In an air clamp the piston rod stands still and the cylinder moves. The rod must be held at a set height above a base plate, and this part bridges the gap.

- The rod is 20 mm across. Its end face lies 57 mm above the plate's top and has an M10 thread.
- An M10 screw of class 12.9 comes up through the plate's 11 mm hole into the rod. The plate is aluminium 6061-T6, 12 mm thick, and the screw's head bears straight on it.
- A moving shelf with a 24 mm hole comes down to 55 mm round the same axis.
- The rod pushes down with up to 1250 N when the clamp opens and pulls up with 1120 N when it closes.
- Indoor air with wood dust.
- 900 a year, three in each machine.

A plain tube does this job: the screw runs through it and clamps rod, tube and plate into one column. It is sawn 57 mm long from precision tube, and square ends are all that matters. Zinc plating keeps rust off.

The outside is 20 mm, like the rod's, so the shelf's hole passes with 2 mm to spare. The 12 mm bore clears the M10 screw.

That leaves 201 mm² of steel. The air's 1250 N is only 6 MPa; the screw's preload governs. S235 yields at 235 × 201 = 47 kN, less than a 12.9 screw can pull. The plate gives way sooner still: the screw's head bears on about 90 mm² of aluminium, which yields at 275 MPa, so at 25 kN. The tightening torque must therefore be set for the plate and not for the screw: 30 N m gives 15 to 21 kN, depending on friction, and the air pulls with only 1.1 kN.

The part in CadQuery (millimetres):

```python
"""Rod spacer."""

import cadquery as cq

beam_bottom = -89
small_t = 10
stroke = (-5, 20)
shelf_z = -29
rod_d = 20
rod_out = 8

shelf_top = shelf_z + small_t
rod_end, spacer_wall = stroke[0] - rod_out, 4  # from the cylinder's foot
spacer_l = shelf_top + rod_end - beam_bottom
inside = rod_d - 2 * spacer_wall

result = cq.Workplane("XY").circle(rod_d / 2).circle(inside / 2).extrude(spacer_l)
```
